A classroom robot's circuit board slides down between two side plates, and one piece on each plate has to hold its edge. Children lift the whole car by the board, so the pair must carry a 0.7 N frame with plenty in hand. They also pull the board up to change cells, with 10 N at most for both sides together.

Measure from the plate's inner face. The plate is 3 mm thick and can be cut to suit you; it's open on the outside. The board is 1.6 mm thick, give or take 0.15, and its edge runs 0.45 mm from the face. In front of the board, a post slides past with its flank at 2.2 mm. Behind it, a cell holder starts at 8.3 mm. Your piece has to go in without tools or glue. 6,000 a year.

The clip stays sprung for years, on a board that varies in thickness, so it needs a long soft spring in a small space. Moulded acetal does that, and 6,000 a year can carry one small tool.

The spring is a hairpin behind the board with 1.4 mm legs, 7.8 mm deep, which leaves 0.5 to the cell holder. Free, the jaws stand 1.0 mm apart, so a 1.6 mm board opens them by 0.6 and even a thin one is gripped. The front lip reaches 1.9 mm and lets the post pass with 0.3 to spare. A small ledge keeps the board's edge off the plate. The grip and the pull need a test, also after the acetal has relaxed.

The clip snaps in from outside behind 0.45 mm barbs, and the board then keeps its legs spread. The profile is constant over the 5 mm width, apart from flared mouths at both ends, so the mould parts across the middle without slides.

CAD program (CadQuery, mm):

```python
"""Board clip. x runs inward from the side plate's inner face, y backward from the board's back face. Drawn free, with its jaws closer than the board is thick."""

import cadquery as cq

SHEET = 3
BARB_LAND = 0.4
BARB_TIP = 0.2
SNAP_PLAY = 0.3
CLIP_L = 7.8
CLIP_W = 5
CLIP_WALL, CLIP_SLIT = 1.4, 1  # the peg is a hairpin spring behind the board
CLIP_BEAD = (0.9, 0.5)  # where the spring's bead begins, and its height
CLIP_PINCH = 0.3  # how far the board pushes each jaw back
CLIP_LIP = 1.9  # in front of the board, and short enough for the outer post to pass
CLIP_STOP = (0.35, 0.7)  # height and width of the ledge that the board's edge runs on
CLIP_LEAD = (0.6, 1)  # the mouth's flare and its depth
CLIP_HEAD, CLIP_BARB = 0.8, 0.45  # it snaps in from outside, and the board then keeps its barbs spread
PCB = 1.6
CLIP_FRONT, CLIP_BACK = -PCB - CLIP_WALL, CLIP_BEAD[1] - CLIP_PINCH + 2 * CLIP_WALL + CLIP_SLIT  # its legs' outer faces, from the board's back

head, jaw, bead_x = -SHEET - SNAP_PLAY, CLIP_BEAD[1] - CLIP_PINCH, CLIP_BEAD[0]
lip, throat = CLIP_PINCH - PCB, PCB / 2 - CLIP_PINCH
bend_r = CLIP_WALL + CLIP_SLIT / 2
bend = (CLIP_L - bend_r, CLIP_BACK - bend_r)

clip = (
    cq.Workplane("XY")
    .moveTo(head - CLIP_WALL, CLIP_FRONT - CLIP_HEAD)
    .lineTo(head, CLIP_FRONT - CLIP_HEAD)
    # front leg, with its barb, the lip and the ledge
    .polyline([
        (head, CLIP_FRONT), (0, CLIP_FRONT), (0, CLIP_FRONT - CLIP_BARB), (BARB_LAND, CLIP_FRONT - CLIP_BARB), (CLIP_LIP, CLIP_FRONT + BARB_TIP),
        (CLIP_LIP, lip), (CLIP_STOP[0], lip), (CLIP_STOP[0], CLIP_STOP[1] - PCB), (-CLIP_STOP[0], CLIP_STOP[1] - PCB), (-CLIP_WALL, -PCB), (head, -PCB),
    ], includeCurrent=True)
    # the slit, round its closed end
    .lineTo(head, CLIP_BACK - CLIP_WALL)
    .lineTo(bend[0], CLIP_BACK - CLIP_WALL)
    .threePointArc((bend[0] + CLIP_SLIT / 2, bend[1]), (bend[0], jaw + CLIP_WALL))
    # the spring's free leg, with the bead opposite the lip
    .polyline([
        (bead_x, jaw + CLIP_WALL), (bead_x, -CLIP_PINCH), (CLIP_LIP, -CLIP_PINCH), (CLIP_LIP + CLIP_WALL, jaw), (bend[0], jaw),
    ], includeCurrent=True)
    .threePointArc((CLIP_L, bend[1]), (bend[0], CLIP_BACK))
    # back leg, with its barb
    .polyline([
        (CLIP_LIP, CLIP_BACK), (BARB_LAND, CLIP_BACK + CLIP_BARB), (0, CLIP_BACK + CLIP_BARB), (0, CLIP_BACK), (head, CLIP_BACK),
        (head, CLIP_BACK + CLIP_HEAD), (head - CLIP_WALL, CLIP_BACK + CLIP_HEAD),
    ], includeCurrent=True)
    .close()
    .extrude(CLIP_W / 2, both=True)
)
clip = (
    clip.edges("|Z")
    .filter(lambda e: abs(e.Center().x - head) < 0.01 and CLIP_FRONT + 0.01 < e.Center().y < CLIP_BACK - 0.01)
    .fillet(CLIP_WALL / 2)
)
clip = (
    clip.edges("|Z")
    .filter(lambda e: abs(e.Center().x - (head - CLIP_WALL)) < 0.01)
    .fillet(CLIP_WALL / 2)
)

# lead-in for the board, at both ends
lead_in = (
    cq.Workplane("YZ", origin=(CLIP_STOP[0], -PCB / 2, 0))
    .polyline([
        (throat + CLIP_LEAD[0], CLIP_W / 2), (throat, CLIP_W / 2 - CLIP_LEAD[1]),
        (-throat, CLIP_W / 2 - CLIP_LEAD[1]), (-throat - CLIP_LEAD[0], CLIP_W / 2),
    ])
    .close()
    .extrude(CLIP_L)
)

result = clip.cut(lead_in).cut(lead_in.mirror("XY"))
```
